Sixteen thousand a year of one small link, eight to a gripper. Each of its two fingers is a parallelogram: an inner and an outer pair of links join the palm to the fingertip, with one link of each pair above and one below.

The pivots are M2.5 screws, 40 mm apart, with countersunk heads 4.7 mm across. The heads must sit flush. On the other side of the finger a nut bears on the link.

The inner pair also takes a drive pin, M2.5, 16 mm from the palm's pivot and on the line between the pivots. All eight links should be the same part.

The inner and outer pivots are 11 mm apart, square to straight ahead. The links swing from 16° inward to 42.5° outward, and neighbours must not touch.

In a stalled grip the drive pin pulls 190 N on the pair, and the fingertip pushes back with 33 N across the pair's ends. The outer pair carries up to 175 N along its length. The inner pair is then pulled lengthwise with up to 196 N between the drive pin and the fingertip.

The swing sets the width. At 42.5° the centre lines of neighbouring links are 11 × cos 42.5° = 8.1 mm apart. Links 8 mm wide would leave 0.1 mm, but each can shift 0.1 mm sideways on its 2.5 mm screws, so two neighbours could close 0.2 mm and touch. The links are therefore 7.5 mm wide; that leaves 0.4 mm beyond this play for the screws' play in the palm and for the laser's tolerance. The ends are full rounds about the pivots.

The drive pin bends the inner links. At its hole a pair carries 33 N × 24 mm = 790 N mm, half on each link. A 3 mm sheet leaves about 27 mm³ there, so the bending stress is 15 MPa. The lengthwise pull, 98 N on each link over 14.4 mm², adds 7 MPa and makes it 22 MPa. That is under a third of acrylic's short-term strength of about 70 MPa, but the gripper's screw holds its grip with the motor off, so the load can last for hours. Under a lasting load acrylic is allowed only about 10 MPa, or it crazes and cracks from the holes. Acrylic therefore won't do: the links must be cut from 3 mm aluminium sheet, 5052-H32, which yields only at about 160 MPa. Laser-cut sheet needs no mould and gives all three 2.7 mm holes in the same cut as the outline.

Both end holes are countersunk to 4.8 mm on one face, for flush heads. The link on the nut's side is laid the same way up, so the nut finds a flat face and the countersink looks inward, where it does no harm. The drive hole stays plain. One shape therefore serves all eight places, and the outer links simply leave their middle hole empty.

The model, in FreeCAD:

```python
"""Finger link."""

import FreeCAD as App
import Part
from FreeCAD import Vector

THIN = 3
FINGER_SPAN, FINGER_W, FINGER_PIN = 40, 7.5, 16
PIN_HOLE = 2.7
PIN_SINK = 4.8


def finger_link_section():
    r = FINGER_W / 2
    slot = Part.Wire([
        Part.LineSegment(Vector(0, -r, 0), Vector(FINGER_SPAN, -r, 0)).toShape(),
        Part.Arc(
            Vector(FINGER_SPAN, -r, 0), Vector(FINGER_SPAN + r, 0, 0), Vector(FINGER_SPAN, r, 0)
        ).toShape(),
        Part.LineSegment(Vector(FINGER_SPAN, r, 0), Vector(0, r, 0)).toShape(),
        Part.Arc(Vector(0, r, 0), Vector(-r, 0, 0), Vector(0, -r, 0)).toShape(),
    ])
    holes = [
        Part.Wire([Part.makeCircle(PIN_HOLE / 2, Vector(x, 0, 0))])
        for x in (0, FINGER_PIN, FINGER_SPAN)
    ]
    return Part.makeFace([slot] + holes, "Part::FaceMakerBullseye")


section = finger_link_section()
section.translate(Vector(0, 0, -THIN / 2))
part = section.extrude(Vector(0, 0, THIN))

# 90 degree countersinks: the cone is as deep as its radius
for x in (0, FINGER_SPAN):
    sink = Part.makeCone(0, PIN_SINK / 2, PIN_SINK / 2, Vector(x, 0, THIN / 2 - PIN_SINK / 2))
    part = part.cut(sink)

result = part
Part.show(result)
```
